- Holds a robot's cable harness against the outside of its swinging lower arm.
- Datum: x across the arm from its middle, z along the arm from the middle of the harness clamp; all in mm.
- The arm offers four machined pads in one plane, with M6 threads at x ±38, z 78 and 154.
- Below the pads the arm's cast wall falls away. At the clamp it lies 14 behind their plane, so no nut can be held there.
- The clamp is a strap 2 thick and 34 wide, fixed by two M6 screws at x ±40, z 0. It presses a rubber pad of 56 onto the plate.
- Allow 100 N from the harness in any direction, reversing with each move.
- Indoors, with dust and splashes.
- 1,500 a year.

The pads and the clamp lie in parallel planes, so a flat plate does the job without a bend. It is laser cut from S355, drilled and tapped, and painted black.

The thickness of 6 mm comes from the clamp's screws. They are tapped into the plate, since there is no access behind it, and an M6 × 8 screw through the 2 mm strap gets 6 mm of thread and ends flush.

The clamp hangs 78 mm below the nearer pads. A pull of 100 N away from the arm bends the plate there with 7.8 N m. Across the two screw holes about 142 mm of width is left, so the stress is 7,800 / (142 × 6² / 6) = 9 MPa, which is harmless even when it reverses. The plate is about 157 mm across at its widest, near the lower screws, and narrows toward the top. Its corners are rounded, R6 to R12.

The model, in OpenSCAD:

```openscad
// Upper harness bracket.
//
// It is drawn lying flat: x is the brief's x, y is the brief's z plus 496, and z runs from the pads' plane (0) away from the arm.

$fn = 96;
eps = 0.5;

M6 = 6;
M6_CLEARANCE = 6.6;
TOP_BRACKET_SCREWS = [for (x = [-38, 38], z = [574, 650]) [x, z]];
SADDLE_SPAN = 80;
BRACKET_THICK = 6;
TOP_SADDLE_Z = 496;
TOP_BRACKET = [
    [-70, 474, 6], [70, 474, 6], [60, 548, 8], [80, 564, 12], [72, 596, 12], [58, 612, 8],
    [54, 688, 6], [-54, 688, 6], [-58, 612, 8], [-72, 596, 12], [-80, 564, 12], [-60, 548, 8]
];

function xy(c) = [c[0], c[1]];
function unit(v) = v / norm(v);

// The arc that rounds the corner p, between its neighbours, by r.
function corner_arc(before, p, after, r) =
    let (
        back = unit(before - p),
        on = unit(after - p),
        half = acos(back * on) / 2,
        centre = p + unit(back + on) * r / sin(half),
        start = p + back * r / tan(half) - centre,
        from = atan2(start[1], start[0]),
        sweep = (cross(back, on) < 0 ? 1 : -1) * (180 - 2 * half),
        steps = ceil($fn * abs(sweep) / 360)
    )
    [for (i = [0 : steps]) centre + r * [cos(from + sweep * i / steps), sin(from + sweep * i / steps)]];

// A face in XY from corners [u, v, radius].
module outline(corners) {
    n = len(corners);
    polygon([
        for (i = [0 : n - 1])
            each corner_arc(xy(corners[(i + n - 1) % n]), xy(corners[i]), xy(corners[(i + 1) % n]), corners[i][2])
    ]);
}

module holes(points, d) {
    for (p = points)
        translate([p[0], p[1], -eps])
            cylinder(d = d, h = BRACKET_THICK + 2 * eps);
}

difference() {
    linear_extrude(BRACKET_THICK)
        outline(TOP_BRACKET);

    // The clearance holes
    holes(TOP_BRACKET_SCREWS, M6_CLEARANCE);

    // The saddle's threads
    holes([for (side = [-1, 1]) [side * SADDLE_SPAN / 2, TOP_SADDLE_Z]], M6);
}
```
